A transit case door, 116 mm deep and about 6 kg, folds round the corner of the case on a link between two vertical axes 80 mm apart, and 3,000 links are needed a year. Measured from mid-height on the body's axis, two fixed 8 mm studs point up 15 mm from collars at -200 and +144 mm, in pockets that run from -204 to -122 and from 140 to 222; between the pockets a lug fills the space out to 12 mm toward the door, its outer edge rounded to 11 mm so that it stays within 12 mm of the axis as the link swings, and the link must lift off the studs. On the other axis an 8 mm pin joins it to door faces at ±206 mm, with a 5 mm spacer on top; the recess allows 10 mm inward and 11 outward of the axes, the shut gasket pulls with 200 N, and the open door's weight acts 327 mm beyond its pin, outdoors from -10 to +50 °C.

The link is a tie when shut and a bracket when open, and has to clear the lug. I rotomould it in HDPE as a hollow plate 400 mm high, 96 wide and 16 thick with 3 mm walls. Half the thickness is 8 mm, inside the 10 and 11 allowed.

On the body side it is cut back to 15 mm between two ears, which leaves 3 mm to the lug. Each ear is 56 mm high in an 82 mm pocket. That leaves 22 mm above it, enough to lift off a 15 mm stud.

Three windows leave sloping braces between the two axes, against the door's droop, and their walls tie the two skins together. They run straight through, so the mould can open. The bores are 8.2 mm. At the door's pin, each end wall takes 100 N over 8 × 3 mm, about 4 MPa.

CAD program (CadQuery, mm):

```python
"""Hinge link."""

import cadquery as cq

LINK_PITCH = 80
LINK_H, LINK_T, LINK_R, LINK_WALL, EAR_Z, EAR_L = 400, 16, 5, 3, 144, 15
END_WINDOW, MID_WINDOW = [(25, 172), (62, 172), (62, 108)], [(36, 78), (62, 34)]
WINDOW_R = 4
PIN_BORE = 8.2

LINK_HOLES = [(0, 0, -LINK_H / 2), (0, 0, EAR_Z), (LINK_PITCH, 0, -LINK_H / 2), (LINK_PITCH, 0, LINK_H / 2)]
HOLE_DEPTH = 7


def link_form(wall=0):
    """The link as it fills its mould, from the body's pin along x to the door's; with a wall, the room inside it."""
    # offsetting in and back out rounds the windows' corners
    windows = (
        cq.Workplane("XZ")
        .polyline(END_WINDOW[::-1]).close()
        .polyline([(x, -z) for x, z in END_WINDOW]).close()
        .polyline([(x, -z) for x, z in MID_WINDOW] + MID_WINDOW[::-1]).close()
        .moveTo(EAR_L - LINK_T, 0).rect(2 * LINK_T, 2 * EAR_Z)
        .offset2D(-WINDOW_R)
        .offset2D(WINDOW_R + wall)
        .extrude(LINK_T, both=True)
    )
    return (
        cq.Workplane("XZ")
        .moveTo(LINK_PITCH / 2, 0)
        .rect(LINK_PITCH + LINK_T - 2 * wall, LINK_H - 2 * wall)
        .extrude(LINK_T / 2 - wall, both=True)
        .cut(windows)
        .edges()
        .fillet(LINK_R - wall)
    )


outside, room = link_form(), link_form(LINK_WALL)
drills = cq.Workplane("XY").pushPoints(LINK_HOLES).cylinder(2 * HOLE_DEPTH, PIN_BORE / 2)

result = outside.cut(room).cut(drills)
```
